Four fittings screw into the lid of a generator's diesel tank from above: fill riser, level gauge, vent and leak switch. All have a male 2 NPT thread, 60.3 mm outside diameter and 2.209 mm pitch, that enters up to 16 mm. The lid is 5 mm steel plate with a 62 mm hole at each place. Design the threaded port that goes over the hole.

The closest two ports are 110 mm apart between axes, so keep within a 55 mm radius.

The port has to stay tight against fuel and vapour. It takes the fitter's pipe wrench, and at the vent it also steadies an upright pipe 1.1 m long. The 0.3 bar air test adds little: 0.03 × π/4 × 60.3² = 86 N. It stands under the enclosure, in damp air and the odd fuel spill. Quantity: 4,800 a year.

A 5 mm lid would hold little more than two turns of a 2.209 mm pitch, too few for a tight taper thread. So each hole gets a ring with the thread in it, sawn and turned from S235. S235 welds readily to the lid, and the ring is painted with the tank.

The ring is 20 mm high. The threads enter 16 mm, which leaves 4 mm before they reach the lid.

Its outside diameter is 74 mm. That leaves (74 − 60.3) / 2 = 6.85 mm of wall outside the thread, to resist the spreading force of a taper thread under a pipe wrench. It also lets the ring sit on the lid with 6 mm all round the 62 mm hole, and a fillet weld runs round the outside. Neighbouring ports keep 36 mm between them for that weld.

Both edges of the mouth have a 1 mm chamfer; the inner one leads the thread in.

The part in build123d (millimetres):

```python
"""Port coupling."""

import math
from build123d import *

NPT = {"1/4": (13.7, 1.411), "1/2": (21.3, 1.814), "1-1/4": (42.2, 2.209), "2": (60.3, 2.209), "3": (88.9, 3.175)}  # ASME B1.20.1: outside diameter, pitch
PORT_H, PORT_WALL = 20, 7


def rect(x0, x1, y0, y1):
    """An outline whose edges 0 to 3 are bottom, right, top and left."""
    return [(x0, y0), (x1, y0), (x1, y1), (x0, y1)]


def profile(corners):
    """A face from corners (x, y), or (x, y, radius) where one is rounded."""
    points, runs = [Vector(c[0], c[1]) for c in corners], []
    for k, (p, c) in enumerate(zip(points, corners)):
        if len(c) < 3:
            runs.append([p])
            continue
        a, b = (points[k - 1] - p).normalized(), (points[(k + 1) % len(points)] - p).normalized()
        half = math.radians(a.get_angle(b)) / 2
        runs.append([p + a * (c[2] / math.tan(half)), p + (a + b).normalized() * (c[2] / math.sin(half) - c[2]), p + b * (c[2] / math.tan(half))])
    edges = []
    for run, after in zip(runs, runs[1:] + runs[:1]):
        if len(run) > 1:
            edges.append(Edge.make_three_point_arc(*run))
        if (after[0] - run[-1]).length > 1e-6:
            edges.append(Edge.make_line(run[-1], after[0]))
    return Face(Wire(edges))


def turned(corners, mode=Mode.ADD):
    """A section of (radius, z) revolved about z."""
    revolve(Plane.XZ * profile(corners), Axis.Z, mode=mode)


def sleeve(d, bore, z0, z1):
    turned(rect(bore / 2, d / 2, z0, z1))


size = "2"

bore = NPT[size][0]
with BuildPart() as part:
    sleeve(round(bore + 2 * PORT_WALL), bore, -PORT_H, 0)
    chamfer(part.edges().group_by(Axis.Z)[-1], 1)

result = part.part
```
